Between a 750 W motor and a vacuum pump sits a jaw coupling, and this is its elastic element. Two aluminium hubs, 40 mm across, face each other 12 mm apart on a common axis. Each has three jaws, 11 mm long, reaching from 11 to 20 mm radius. Interleaved, the six jaws leave six parallel gaps 7 mm wide. The element passes 4.9 N·m at 1,450 rpm in continuous duty. At assembly it is already in the pump's hub when the motor's jaws slide in from the other side. We need 3,000 a year for rooms up to 40 °C.

Six gaps call for six legs. The element is a flat star moulded in polyurethane, 40 mm across and 11 mm thick, which leaves 1 mm between the hubs' faces. The legs are 7 mm thick, the full width of the gaps, so the drive has no play.

Three legs carry the torque in one direction. Each takes 4.9 / 0.0155 / 3 = 105 N on about 9 × 9 mm, or 1.3 MPa. The core is 21 mm across and stays 0.5 mm inside the jaws. It has a 10 mm hole.

A 1.5 mm chamfer round one face leads the motor's jaws in. The other face is plain and lies on the mould's parting plane, so the star lifts straight out.

The part in OpenSCAD (millimetres):

```openscad
// Spider.

$fn = 96;

HUB_D = 40;
JAW_L = 11;
JAW_R = 11;
JAW_ANGLES = [90, 210, 330];
SPIDER_LEG = 7;
BORE_R = 5;
LEAD_IN = 1.5;
eps = 0.01;

// round body with its top edge chamfered
module chamfered_disc(r) {
    rotate_extrude()
        polygon([
            [0, 0],
            [r, 0],
            [r, JAW_L - LEAD_IN],
            [r - LEAD_IN, JAW_L],
            [0, JAW_L]
        ]);
}

// bar along y with both top edges chamfered
module leg_bar() {
    w = SPIDER_LEG / 2;
    rotate([90, 0, 0])
        linear_extrude(height = 2 * HUB_D, center = true)
            polygon([
                [-w, 0],
                [w, 0],
                [w, JAW_L - LEAD_IN],
                [w - LEAD_IN, JAW_L],
                [-w + LEAD_IN, JAW_L],
                [-w, JAW_L - LEAD_IN]
            ]);
}

module spider_star(centre_r) {
    chamfered_disc(centre_r);
    for (angle = JAW_ANGLES)
        rotate([0, 0, angle])
            leg_bar();
}

difference() {
    // the chamfer leads the motor's jaws in
    intersection() {
        union() spider_star(JAW_R - 0.5);
        chamfered_disc(HUB_D / 2);
    }
    translate([0, 0, -eps])
        cylinder(r = BORE_R, h = JAW_L + 2 * eps);
}
```
